Two brass plates form the sides of a folding razor's handle, and at the end away from the blade's pivot something must hold them apart and tie them together. Taking the pivot as datum, with the handle running toward minus x, the plates are 4 mm apart at x = -123 and open toward the pivot by 0.5 mm over 123 mm; their shared outline is 21.8 mm wide there and ends at about x = -133. The blade's point sweeps a radius of 114.4 mm and must keep at least 1 mm clear, a 1.6 mm pin crosses the handle at (-123, 0.6), and a 50 N push of the hand may fall on one plate alone. The piece shows at the rim as part of the dark end of the handle, gets wet, and is needed 200 times a year.

The load is small and the area large, so a glued plastic block does the job: 50 N over more than 250 mm² is 0.2 MPa or less on the glue. Black acetate matches a dark handle end and can be sanded flush with the plates. I mill it from slab.

Its outer edge follows the plates' outline. The inner face is an arc of 117 mm radius about the pivot, so the gap to the sweeping point is over 2.5 mm at every height.

One face is flat and the other slopes by 0.23 degrees, the full angle between the plates, with 4 mm of thickness at the pin. A parallel block would touch each plate along one edge only and leave a tapering glue line. The 1.7 mm hole takes the pin, which also lines up the parts while the glue sets.

The model, in CadQuery:

```python
"""Wedge. Tapered spacer with the handle's outline, one face on z = 0"""

import math
import cadquery as cq

SHANK_T = 3.5
WEDGE_PIN_X, END_PIN_X, BONE_PINS_X, NOSE_PIN_X = -123, -98, (-78, -45), -25
HANDLE = [(-133, 3.1, 10.6), (WEDGE_PIN_X, 0.6, 10.9), (END_PIN_X, -4.5, 10.4), (BONE_PINS_X[0], -6.9, 9.7), (BONE_PINS_X[1], -8, 8.8),
          (NOSE_PIN_X, -6.1, 7.9), (-11, -3.1, 7.1), (0, 0, 6.2), (4.5, 1.1, 5.1), (7.5, 1.7, 3.3), (10, 2.2, 0.8)]
END_TIP, NOSE_TIP = (-131.3, 2.7), (9.4, 2.1)
STATIONS = 48
MIDDLE = {x: (x, y) for x, y, _ in HANDLE}
HOLE_D = 1.7
WASHER_T = 0.5
WEDGE_T, WEDGE_R = 4, 117  # thickness at its pin; its inner face clears the point
SLOT = SHANK_T + 2 * WASHER_T
TILT = math.degrees(math.atan((SLOT - WEDGE_T) / 2 / -WEDGE_PIN_X))  # the slot narrows toward the wedge


def tan(degrees):
    return math.tan(math.radians(degrees))


def stations():
    """Even sections along the handle: middle, direction and half width."""
    guide, rows = cq.Edge.makeSpline([cq.Vector(*row) for row in HANDLE]), []
    for t in (i / STATIONS for i in range(STATIONS + 1)):
        (x, y, half), way = guide.positionAt(t).toTuple(), guide.tangentAt(t)
        rows.append((x, y, math.atan2(way.y, way.x), half))
    return rows


def handle_outline():
    upper, lower = (
        [(x - way * half * math.sin(lean), y + way * half * math.cos(lean)) for x, y, lean, half in stations()[1:-1]]
        for way in (1, -1)
    )
    return (
        cq.Workplane("XY")
        .moveTo(*upper[0])
        .spline([*upper, NOSE_TIP, *reversed(lower)])
        .threePointArc(END_TIP, upper[0])
        .close()
    )


slope = tan(2 * TILT)
above = (
    cq.Workplane(cq.Plane(origin=(WEDGE_PIN_X, 0, WEDGE_T), xDir=(1, 0, slope), normal=(-slope, 0, 1)))
    .rect(100, 100)
    .extrude(2 * WEDGE_T)
)

wedge = (
    handle_outline()
    .extrude(2 * WEDGE_T)
    .cut(cq.Workplane("XY").circle(WEDGE_R).extrude(2 * WEDGE_T))
    .cut(above)
    .cut(cq.Workplane("XY").center(*MIDDLE[WEDGE_PIN_X]).circle(HOLE_D / 2).extrude(2 * WEDGE_T))
)

result = wedge
```
